Cover for the middle of a robot's drive wheel. It hides the shaft's end and gives add-ons a 3.1 mm hole on the axis, deep enough to steady a pin.

The wheel offers a round recess, 26.3 mm across and 1.6 mm deep. From the recess floor, on the wheel's axis:
- two slots, 10 mm to either side, 3.3 mm along the radius and 2 mm across it, narrowing slightly inward;
- a ledge at the end of each slot, 7.1 mm down, with a round space of 4.4 mm behind it;
- a 4 mm hole in the centre, 8.7 mm deep.

The cap may stand up to 10 mm out of the recess floor. It goes on by hand and must not drop off when the robot is knocked. Each robot has two, so plan for 40,000 a year, used indoors.

The slots and ledges ask for snap pegs, so the cap needs no screw. Each peg is 3 x 1.6 mm, split by a 1.1 mm slit into two prongs 0.95 mm thick. Barbs of 0.45 mm spring out 7.2 mm down, 0.1 mm past the ledge.

Going in, each prong bends by about 0.37 mm at its barb. But the tip, 1.4 mm further on, moves 0.37 x (1 + 1.5 x 1.4 / 7.2) = 0.48 mm. A 0.9 mm slit has room for only 0.45: each tip would be 0.03 mm short, and the two would meet and stiffen the last of the push. So the slit is 1.1 mm wide, which gives room for 0.55. The strain is 1.5 x 0.95 x 0.37 / 7.2² = 1.0 %, which ABS takes.

The disc is 26 mm across, 0.15 mm clear all round, and 2 mm thick at its rim. Its face is sunk by 0.4 mm, with four low spokes.

A boss 7 mm across rises to 6.9 mm, which gives the add-on hole its depth. The hole tapers for the mould and is 3.1 mm at its outer end, where a pin has to fit.

One slide forms the barbed pegs; the rest draws straight.

CAD program (CadQuery, mm):

```python
"""Hub cap."""

import math
import cadquery as cq

DRAFT = 3
FINE_DRAFT = 0.6
WALL = 1.6
HOBBY_HOLE = 3.1  # hobby standard: 3.1 mm holes on a 5 mm grid
WHEEL_CROWN = 7.2
CAP_D = 26
CAP_TIP = 12.5
WHEEL_HUB = 7
CAP_PEG_R = 10
CAP_PEG_ANGLE = 45
CAP_PEG, CAP_PEG_L, CAP_SLIT, CAP_BARB, CAP_BARB_L = (3, 1.6), 7.2, 1.1, 0.45, 1.4  # split, barbed pegs; the tips bend further than the barbs


def narrowed(d, length, draft):
    """The radius of a round boss or cored hole at length from its root."""
    return d / 2 - length * math.tan(math.radians(draft))


tip = CAP_TIP - WHEEL_CROWN + WALL
rim = WALL + 0.4
bore = HOBBY_HOLE + 0.15
profile = [
    (bore / 2, 0),
    (CAP_D / 2, 0),
    (narrowed(CAP_D, rim, DRAFT), rim),
    (CAP_D / 2 - 0.9, rim),
    (narrowed(CAP_D - 1.8, rim - WALL, 40), WALL),
    (WHEEL_HUB / 2, WALL),
    (narrowed(WHEEL_HUB, tip - WALL, DRAFT), tip),
    (narrowed(bore, tip, FINE_DRAFT), tip),
]
cap = (
    cq.Workplane("XZ")
    .polyline(profile)
    .close()
    .revolve(360, (0, 0), (0, 1))
    .faces(">Z")
    .edges(cq.selectors.RadiusNthSelector(-1))
    .fillet(0.5)
)

spokes = (
    cq.Workplane("XY")
    .workplane(offset=WALL)
    .polarArray(CAP_D / 4 + 0.5, CAP_PEG_ANGLE, 360, 4)
    .slot2D(CAP_D / 2 - 4.5, 0.9)
    .extrude(0.4)
)

side, end = CAP_PEG[0] / 2, -CAP_PEG_L - CAP_BARB_L
prong = [(CAP_SLIT / 2, 0), (side, 0), (side, -CAP_PEG_L), (side + CAP_BARB, -CAP_PEG_L), (side + CAP_BARB, -CAP_PEG_L - 0.3), (side - 0.05, end), (CAP_SLIT / 2, end)]
prongs = cq.Workplane("XZ")
for at in (-CAP_PEG_R, CAP_PEG_R):
    for way in (-1, 1):
        prongs = prongs.polyline([(at + way * x, z) for x, z in prong]).close()
prongs = prongs.extrude(CAP_PEG[1] / 2, both=True)

result = cap.union(spokes).union(prongs)
```
